This hatch closes the top of a small aircraft's front body and comes off before every flight for the battery. Measured aft from the spinner's tip, its opening runs from 117.7 to 590 mm; its half width is 27.3 mm at the front, 38.3 at 178 and 42.3 from 270 aft, and its front corners have a radius of 14.3 mm. The deck rises from 146 mm above the keel's sole at 130 aft over 165 at 200 to 192 at 430 and then runs level; the hatch must continue its surface. A ledge 3.8 mm wide supports the front and sides 1.65 mm below the surface; the rear end rests at the same depth on the rear body's spigot, which reaches 12 mm forward from 590. The fixed deck ahead is 3.3 mm thick at its rim. Two rubber bands, 10 mm wide and pulling 15 N each, cross the deck at 468 and 560 aft; their ends slope down by 10° and 22°. It is opened outdoors by hand, without tools. The shop makes 60 a year and can't laminate.

The hatch has to follow a curved deck, stay shut in the airstream and open by hand. Sintered PA12 gives the curve without a mould. The skin is 1.5 mm, which brings it within 0.15 mm of flush on the ledge, with 0.3 mm of gap round the edge. That is the drawn gap: sintered PA12 holds about 0.3%, which is 1.4 mm over the hatch's length, so each hatch is tried in its own body and its rear edge sanded until it drops in.

A panel 84 mm wide and 472 long would be limp, so two ribs, 1.2 mm thick and 3.5 deep, run along most of it at 31 mm either side of the middle.

The front needs no fastener: a tongue 16 mm wide reaches 5.7 mm under the fixed deck, with 0.5 mm to spare below its rim. The bands hold the rest down with 2 x 15 x (sin 10° + sin 22°) = 16 N. Behind them stands a tab 28 mm wide and 9 high, with a bead along its top, so a fingertip can lift the rear end first.

The model, in CadQuery:

```python
"""Main hatch. x runs to the right, y forward from the spinner's tip, so that places aft of it are negative, and z up from the keel's sole."""

import math
import cadquery as cq

WALL = 1.5
NOSE_Y = -45.5
SEAM = -590
NOSE = [(NOSE_Y, 23.5, 23.5, 72.5, 119.5, 23, 23), (-80, 30, 29.5, 69, 131, 25, 25), (-130, 37, 35.5, 68, 146, 25, 23),
        (-200, 45, 42, 68, 165, 23, 19), (-280, 52, 46, 67, 180, 21, 15), (-350, 56, 49, 63, 188, 18, 12),
        (-430, 57, 50, 56, 192, 15, 10), (SEAM, 57, 50, 56, 192, 15, 10)]
SPIGOT = 12
HATCH_FRONT = -118
HATCH_HALF = 42
HATCH_R = 14
HATCH_GAP = 0.3
LEDGE_DEPTH = 3.3
HATCH_EDGE = [(27, HATCH_FRONT), (38, -178), (HATCH_HALF, -270), (HATCH_HALF, SEAM - 40)]  # it uncovers the motor's leads, the controller and the whole battery
GRIP_Y, GRIP = -577, (28, 2.4, 9)  # finger tab on the hatch
NOSE_FRAME_TOP = 122
STRAPS = (-225, -295, -351)
MOTOR_Y = -55


def steps(a, b, count):
    return [a + (b - a) * k / count for k in range(count + 1)]


def at(rows, s):
    """The row at station s, on curves that pass through the given rows and never overshoot them."""
    rates = [[(v - u) / (b[0] - a[0]) for u, v in zip(a, b)] for a, b in zip(rows, rows[1:])]
    slopes = [rates[0], *([2 * p * q / (p + q) if p * q > 0 else 0 for p, q in zip(a, b)] for a, b in zip(rates, rates[1:])), rates[-1]]
    k = sum((s - r[0]) * (rows[1][0] - rows[0][0]) > 0 for r in rows[1:-1])
    h = rows[k + 1][0] - rows[k][0]
    t = (s - rows[k][0]) / h
    return [(1 + 2 * t) * (1 - t) ** 2 * a + t * (1 - t) ** 2 * h * p + t * t * (3 - 2 * t) * b + t * t * (t - 1) * h * q
            for a, b, p, q in zip(rows[k], rows[k + 1], slopes[k], slopes[k + 1])]


def block(x0, x1, y0, y1, z0, z1):
    return (
        cq.Workplane("XY")
        .box(abs(x1 - x0), abs(y1 - y0), abs(z1 - z0), centered=False)
        .translate((min(x0, x1), min(y0, y1), min(z0, z1)))
    )


def section(rows, y, inset=0.0):
    """The body's outline at y, as lines and arcs in x and z, drawn inset inside the skin."""
    _, low, high, belly, deck, shoulder, bilge = at(rows, y)
    side = [(low, belly, bilge), (high, deck, shoulder)]
    corners = side + [(-u, v, r) for u, v, r in reversed(side)]
    points = [cq.Vector(u, v, 0) for u, v, _ in corners]
    normals = [(b - a).normalized().cross(cq.Vector(0, 0, 1)) for a, b in zip(points, points[1:] + points[:1])]
    arcs = [[p - (m + n) * (r / (1 + m.dot(n))) + out * (r - inset) for out in (m, (m + n).normalized(), n)]
            for p, (_, _, r), m, n in zip(points, corners, normals[-1:] + normals, normals)]
    start, middle, end = arcs[0]
    outline = cq.Workplane("XZ", origin=(0, y, 0)).moveTo(start.x, start.y).threePointArc(middle, end)
    for start, middle, end in arcs[1:]:
        outline = outline.lineTo(start.x, start.y).threePointArc(middle, end)
    return outline.close().val()


def hull(rows, y0, y1, inset=0.0):
    sections = [section(rows, y, inset) for y in steps(y0, y1, math.ceil(abs(y1 - y0) / 30))]
    return cq.Workplane(obj=cq.Solid.makeLoft(sections))


def deck_at(rows, y):
    return at(rows, y)[4]


def hatch_plan():
    """The main hatch's outline seen from above, as a prism through the deck."""
    return (
        cq.Workplane("XY", origin=(0, 0, NOSE_FRAME_TOP))
        .polyline([*reversed(HATCH_EDGE), *((-x, y) for x, y in HATCH_EDGE)])
        .close()
        .extrude(90)
        .edges("|Z")
        .fillet(HATCH_R)
    )


plan = hatch_plan().cut(block(-60, 60, SEAM + HATCH_GAP, -700, 0, 250))

ribs = (
    block(-31.6, -30.4, STRAPS[0] - 5, SEAM + SPIGOT + 3, 130, 200)
    .union(block(30.4, 31.6, STRAPS[0] - 5, SEAM + SPIGOT + 3, 130, 200))
    .cut(hull(NOSE, HATCH_FRONT, SEAM, 5))
)
inside = hull(NOSE, MOTOR_Y - 1, SEAM - 1, WALL).cut(ribs)


def sunk(run, depth):
    return (HATCH_FRONT + run, deck_at(NOSE, HATCH_FRONT + run) - depth)


# tongue under the deck
top, foot = LEDGE_DEPTH + 0.5, LEDGE_DEPTH + 2
tongue = (
    cq.Workplane("YZ", origin=(-8, 0, 0))
    .polyline([sunk(6, top), sunk(-6, top), sunk(-6, 0.6), sunk(-14, 0.6), sunk(-10, foot), sunk(6, foot)])
    .close()
    .extrude(16)
)

# a fingertip under the tab's bead lifts the rear end
wide, thick, high = GRIP
stem = high - thick + 0.6
grip = (
    cq.Workplane("YZ", origin=(-wide / 2, GRIP_Y, deck_at(NOSE, GRIP_Y) + high - thick))
    .circle(thick)
    .extrude(wide)
    .moveTo(0, -stem / 2)
    .rect(thick, stem)
    .extrude(wide)
)

result = hull(NOSE, NOSE_Y, SEAM).intersect(plan).cut(inside).union(tongue).union(grip)
```
